- This cover fixes a micro servo to its vehicle, guides the output and closes the gear room.
- Datum: underside, midway between two M1.4 mounting screws 17.0 apart along X.
- Output at (3.55, 0): Ø4.5 wheel from Z 1.9; Ø3.5 shoulder at Z 4.27 ± 0.07, pulling up 10 N; Ø3.0 journal to Z 5.6.
- Its 40° lug, radius 2.05, top Z 4.92 ± 0.07, points to +X at neutral. Stop it 70° each way against 11.3 mN·m.
- Ø0.5 pins at (0.55, 0) and (−2.29, 0.71) end at Z 4.9. The first carries a Ø4.58 wheel, Z 0.15 to 1.65, with a pinion to Z 4.15. The second carries a wheel to be kept below Z 0.
- Body below: 13.5 × 6.0, two corner lips 12.46 × 4.96 overall, 0.7 high.
- Ø0.8 screws: 8 long from above at (5.95, −2.15), entering the body 2.4; from below at (−5.95, 2.15), ending Z 1.95.
- The arm sweeps at Z 7.6.
- 300,000 a year; tools without slides.

Everything inside faces down, so one core can form the gear room, output bore and pin sockets together. That keeps their centres true to each other. PA6 fills the 0.5 walls and takes self-formed threads.

The output bore is Ø3.03. It is a full ring near the lid and a half ring below, on the −X side. The half ring's face at Z 4.34 takes the pull, and its two ends are the stops. At stall the lug presses there with 11.3 / 1.78 = 6.3 N on about 0.27 mm², or 23 MPa.

Pin sockets are Ø0.52. The second has a Ø0.9 funnel, which guides that pin in as the case closes. Half of this socket runs on down to Z 0 and keeps the wheel below it in place.

The ears are 0.8 thick and span 20.0, with Ø1.6 holes and R0.2 blends at their roots. The lid stands at Z 5.6, so an 8 mm screw reaches 2.4 into the body.

CAD program (build123d, mm):

```python
"""Top case."""

import math
from functools import cache
from build123d import *

FOOT = (Align.CENTER, Align.CENTER, Align.MIN)
HEAD = (Align.CENTER, Align.CENTER, Align.MAX)


def polar(centre, radius, angle):
    return (centre[0] + radius * math.cos(math.radians(angle)), centre[1] + radius * math.sin(math.radians(angle)))


LENGTH, WIDTH, CORNER_R = 13.5, 6.0, 0.3
TOP_H = 5.6
MIDDLE_H = 6.0
BOTTOM_H = 4.3
WALL, INNER_R = 0.5, 0.15
DRAFT = 0.5
LEAD_IN = 0.1  # chamfer at bores and spigots
SLOPE = math.tan(math.radians(DRAFT))
END, SIDE = LENGTH / 2, WIDTH / 2
ROOM_END, ROOM_SIDE = END - WALL, SIDE - WALL
SEAM_Z = -MIDDLE_H
BASE_Z = SEAM_Z - BOTTOM_H
EAR_SPAN, EAR_SHOULDER, EAR_T, EAR_PITCH, EAR_HOLE_D, EAR_ROOT_R = 20.0, 17.7, 0.8, 17.0, 1.6, 0.2
LID_LENGTH, LID_WIDTH, EDGE_R = 11.8, 5.2, 0.1
MOTOR_BEVEL_Z, OUTPUT_BEVEL_Z = 4.4, 5.1
LEDGE_Z, LEDGE_LOW_Z = 5.35, 4.15
GROOVE_X, GROOVE_W, GROOVE_DEPTH = 0.25, 0.55, 0.2
BOSS_D, BOSS_H = 1.7, 0.3
RING_D, RING_H = 3.7, 0.1
DIMPLE_AT, DIMPLE_D, DIMPLE_DEPTH, PIP_D, CRATER_D = (-0.9, -1.05), 1.4, 0.15, 0.8, 0.4
SLIP = 0.02
JOURNAL_PLAY = 0.03
ROOM = 0.15
MESHES = [(0.15, 9, 20), (0.15, 9, 30), (0.15, 10, 30), (0.15, 11, 29), (0.2, 9, 21)]
SHIFT = 0.3
WHEEL_ADDENDUM = 1.05
CENTRES = [m * (pinion + wheel) / 2 for m, pinion, wheel in MESHES]
WHEEL_T = [0.7, 0.6, 0.7, 1.5, 2.15]
GEAR_GAP, HUB_H, SEAT_H, END_PLAY = 0.25, 0.1, 0.15, 0.1
DECK_Z = -1.8
LEVELS = [DECK_Z + SEAT_H + sum(WHEEL_T[1:k + 1]) + k * GEAR_GAP for k in range(4)]
WHEEL_Z = [LEVELS[1], *LEVELS]
WHEEL_TOP_Z = [z + t for z, t in zip(WHEEL_Z, WHEEL_T)]
OUTPUT_FLOAT = 0.07  # each way from the middle: a push lands on the washer, a pull on the top case's collar
OUTPUT_Z = WHEEL_Z[4] + OUTPUT_FLOAT
WASHER_T = 0.1
GEAR_H = [WHEEL_TOP_Z[0] - DECK_Z, WHEEL_Z[3] - WHEEL_Z[1], WHEEL_Z[4] - WASHER_T - WHEEL_Z[2], WHEEL_TOP_Z[4] + HUB_H - WHEEL_Z[3]]
WHEEL_GAP = 0.18  # from each wheel's tips to the walls
WHEEL_ROOM_R = [m * (wheel / 2 + WHEEL_ADDENDUM - SHIFT) + WHEEL_GAP for m, _, wheel in MESHES]
OUTPUT_INSET = 3.2
FIRST_PIN_BEARING = 166
OUTPUT_AT = (END - OUTPUT_INSET, 0.0)
MAIN_PIN_AT = polar(OUTPUT_AT, CENTRES[4], 180)
FIRST_PIN_AT = polar(MAIN_PIN_AT, CENTRES[1], FIRST_PIN_BEARING)  # the brief's second pin, under the lid's boss
PIN_D = 0.5
PIN_L = 7.6
PIN_Z = -2.7
GEAR_SEAT_D = 1.4
SOCKET_D, FUNNEL_D, FUNNEL_H = 1.6, 0.9, 0.4  # the socket of the brief's second pin
FIRST_SOCKET_Z, MAIN_SOCKET_Z = WHEEL_TOP_Z[3] + END_PLAY + GEAR_GAP, WHEEL_Z[3] + GEAR_H[3] + END_PLAY
SPLINE_D = 3.0
THRUST_H = 0.15
STOP = 70
LUG_R = 2.05
LUG_ANGLE = 40
COLLAR_R = 2.35
COLLAR_Z = OUTPUT_Z + WHEEL_T[4] + THRUST_H + OUTPUT_FLOAT
BOTTOM_SCREW_L = 12.0
SCREW_CLEAR_D, SCREW_PILOT_D, SCREW_TIP_ROOM, COLUMN_D, WIDE_COLUMN_D = 0.9, 0.64, 0.6, 1.4, 1.6
TOP_SCREW_AT = (5.95, -2.15)
BOTTOM_SCREW_AT = (-TOP_SCREW_AT[0], -TOP_SCREW_AT[1])
SCREW_SEAT_D, SCREW_SINK = 1.45, 0.25


def level(z):
    return Plane.XY.offset(z)


def sector_outline(radius, angle):
    with BuildSketch() as outline:
        with BuildLine():
            arc = CenterArc((0, 0), radius, -angle / 2, angle)
            Polyline(arc @ 1, (0, 0), arc @ 0)
        make_face()
    return outline.sketch


def drafted_profile(points, width):
    """A side profile (X, Z) drawn across Y, its broad faces leaning in from Z = 0."""
    with BuildPart() as prism:
        with BuildSketch(Plane.XZ):
            Polygon(*points, align=None)
        extrude(amount=width / 2, both=True)
        with BuildSketch():
            Rectangle(EAR_SPAN, width)
        extrude(amount=TOP_H + 1, taper=DRAFT, mode=Mode.INTERSECT)
    return prism.part


def broad_face_edges(part):
    faces = part.faces().sort_by(Axis.Y)
    return [edge for face in (faces[0], faces[-1]) for edge in face.edges() if edge.center().Z > 0.01]


def leaning(x, z):
    """A point of an end wall that stands at x on Z = 0."""
    return (x - math.copysign(z * SLOPE, x), z)


def bevel_x(z):
    """Where the bevel at the motor end passes height z."""
    foot = leaning(-END, MOTOR_BEVEL_Z)[0]
    return foot + (-LID_LENGTH / 2 - foot) * (z - MOTOR_BEVEL_Z) / (TOP_H - MOTOR_BEVEL_Z)


@cache
def top_case_skin():
    motor_end = [leaning(-END, MOTOR_BEVEL_Z), (-END, 0), (END, 0)]
    with BuildPart() as shoulders:
        add(drafted_profile([*motor_end, leaning(END, LEDGE_LOW_Z), (0, LEDGE_Z), (bevel_x(LEDGE_Z), LEDGE_Z)], WIDTH))
        fillet(broad_face_edges(shoulders.part), CORNER_R)
    with BuildPart() as lid:
        add(drafted_profile([*motor_end, leaning(END, OUTPUT_BEVEL_Z), (LID_LENGTH / 2, TOP_H), (-LID_LENGTH / 2, TOP_H)], LID_WIDTH + 2 * TOP_H * SLOPE))
        fillet(broad_face_edges(lid.part), EDGE_R)
    with BuildPart() as ears:
        with BuildSketch():
            with BuildLine():
                for sign in (1, -1):
                    ThreePointArc((sign * EAR_SHOULDER / 2, -SIDE), (sign * EAR_SPAN / 2, 0), (sign * EAR_SHOULDER / 2, SIDE))
                    Line((-EAR_SHOULDER / 2, sign * SIDE), (EAR_SHOULDER / 2, sign * SIDE))
            make_face()
        extrude(amount=EAR_T, taper=DRAFT)
        fillet(ears.faces().sort_by(Axis.Z)[-1].edges().filter_by(GeomType.LINE, reverse=True), EDGE_R)
        with BuildSketch(Plane.XZ):  # blends at the ears' roots
            root = leaning(END, EAR_T)[0] + EAR_ROOT_R
            with Locations((0, EAR_T)):
                Rectangle(2 * root, EAR_ROOT_R, align=(Align.CENTER, Align.MIN))
            with Locations((root, EAR_T + EAR_ROOT_R), (-root, EAR_T + EAR_ROOT_R)):
                Circle(EAR_ROOT_R, mode=Mode.SUBTRACT)
        extrude(amount=SIDE - CORNER_R - 0.05, both=True)
        with GridLocations(EAR_PITCH, 0, 2, 1):
            Hole(EAR_HOLE_D / 2)
    with BuildPart() as skin:
        add([shoulders.part, lid.part, ears.part])
        with Locations((*TOP_SCREW_AT, TOP_H)):
            Cylinder(SCREW_SEAT_D / 2, TOP_H - LEDGE_LOW_Z + CORNER_R, align=HEAD)
        with Locations((*FIRST_PIN_AT, TOP_H)):
            Cylinder(BOSS_D / 2, BOSS_H, align=FOOT)
        fillet(skin.faces().sort_by(Axis.Z)[-1].edges(), 1.5 * EDGE_R)
        with Locations((*OUTPUT_AT, TOP_H)):
            Cone(RING_D / 2, RING_D / 2 - RING_H, RING_H, align=FOOT)
        with BuildSketch(Plane.XZ):
            with Locations((GROOVE_X, TOP_H)):
                Trapezoid(GROOVE_W, GROOVE_DEPTH, 55, rotation=180, align=(Align.CENTER, Align.MIN))
        extrude(amount=SIDE, both=True, mode=Mode.SUBTRACT)
        with BuildSketch(level(TOP_H)):
            with Locations(DIMPLE_AT):
                Circle(DIMPLE_D / 2)
                Circle(PIP_D / 2, mode=Mode.SUBTRACT)
                Circle(CRATER_D / 2)
        extrude(amount=-DIMPLE_DEPTH, mode=Mode.SUBTRACT)
    return skin.part


@cache
def top_case_room():
    """The gear room with its holes."""
    roof = TOP_H - WALL
    with BuildPart() as wide:
        ends = [leaning(-ROOM_END, MOTOR_BEVEL_Z - 0.2), (-ROOM_END, 0), (ROOM_END, 0), leaning(ROOM_END, LEDGE_LOW_Z - WALL)]
        add(drafted_profile([*ends, (0, LEDGE_Z - WALL), (bevel_x(LEDGE_Z) + WALL, LEDGE_Z - WALL)], 2 * ROOM_SIDE))
        fillet(broad_face_edges(wide.part), INNER_R)
    with BuildPart() as narrow:  # under the lid
        motor_x, output_x = -LID_LENGTH / 2 + WALL, ROOM_END - EDGE_R
        ends = [leaning(motor_x, roof), (motor_x, 0), (output_x, 0), leaning(output_x, OUTPUT_BEVEL_Z - 0.2)]
        add(drafted_profile([*ends, (LID_LENGTH / 2 - 0.2, roof)], LID_WIDTH - 2 * WALL + 2 * TOP_H * SLOPE))
        fillet(broad_face_edges(narrow.part), INNER_R)
    with BuildPart() as room:
        add([wide.part, narrow.part])
        with Locations(OUTPUT_AT):  # the ledges stand back from the output wheel, and the lid's walls from its lug
            Cylinder(WHEEL_ROOM_R[4], COLLAR_Z, align=FOOT)
            Cylinder(LUG_R + ROOM, roof, align=FOOT)
        with BuildSketch():  # screw columns
            with Locations(TOP_SCREW_AT):
                Circle(COLUMN_D / 2)
            with Locations(BOTTOM_SCREW_AT):
                Circle(WIDE_COLUMN_D / 2)
        extrude(amount=TOP_H, taper=-DRAFT, mode=Mode.SUBTRACT)
        with Locations((*FIRST_PIN_AT, FIRST_SOCKET_Z)):  # pin sockets
            Cone(SOCKET_D / 2, SOCKET_D / 2 + 0.05, TOP_H - FIRST_SOCKET_Z, align=FOOT, mode=Mode.SUBTRACT)
        with Locations((*MAIN_PIN_AT, MAIN_SOCKET_Z)):
            Cylinder(GEAR_SEAT_D / 2, TOP_H - MAIN_SOCKET_Z, align=FOOT, mode=Mode.SUBTRACT)
        with BuildSketch(level(FIRST_SOCKET_Z)):  # half of the second pin's socket runs on past the first pin's wheel and keeps the second pin's wheel down
            with Locations(Location(FIRST_PIN_AT, FIRST_PIN_BEARING)):
                add(sector_outline(SOCKET_D / 2, 180))
                Circle(FUNNEL_D / 2, mode=Mode.SUBTRACT)
        extrude(amount=WHEEL_TOP_Z[0] + END_PLAY - FIRST_SOCKET_Z, mode=Mode.SUBTRACT)
        with Locations((GROOVE_X, 0, roof - GROOVE_DEPTH)):  # the roof follows the groove
            Box(2 * GROOVE_W, WIDTH, WALL, align=FOOT, mode=Mode.SUBTRACT)
        with BuildSketch(level(COLLAR_Z)):  # output bearing; its face takes a pull on the spline, and its ends are the stops
            with Locations(Location(OUTPUT_AT, 180)):
                add(sector_outline(COLLAR_R, 360 - 2 * STOP - LUG_ANGLE))
                Rectangle(CENTRES[4], 2 * WALL, align=(Align.MIN, Align.CENTER))
        extrude(amount=TOP_H - COLLAR_Z, mode=Mode.SUBTRACT)
        with Locations((*OUTPUT_AT, COLLAR_Z)):
            Cylinder((SPLINE_D + JOURNAL_PLAY) / 2, TOP_H + RING_H - COLLAR_Z, align=FOOT)
            Cone((SPLINE_D + JOURNAL_PLAY) / 2 + LEAD_IN, (SPLINE_D + JOURNAL_PLAY) / 2, LEAD_IN, align=FOOT)
        for at, mouth, mouth_d, funnel in ((FIRST_PIN_AT, FIRST_SOCKET_Z, FUNNEL_D, FUNNEL_H), (MAIN_PIN_AT, MAIN_SOCKET_Z, PIN_D + 2 * LEAD_IN, LEAD_IN)):
            with Locations((*at, mouth)):
                Cylinder((PIN_D + SLIP) / 2, PIN_Z + PIN_L + END_PLAY - mouth, align=FOOT)
                Cone(mouth_d / 2, (PIN_D + SLIP) / 2, funnel, align=FOOT)
        with Locations(TOP_SCREW_AT):
            Cylinder(SCREW_CLEAR_D / 2, TOP_H, align=FOOT)
        with Locations(BOTTOM_SCREW_AT):
            Cylinder(SCREW_PILOT_D / 2, BASE_Z + SCREW_SINK + BOTTOM_SCREW_L + SCREW_TIP_ROOM, align=FOOT)
    return room.part


with BuildPart() as case:
    add(top_case_skin())
    add(top_case_room(), mode=Mode.SUBTRACT)

result = case.part
```
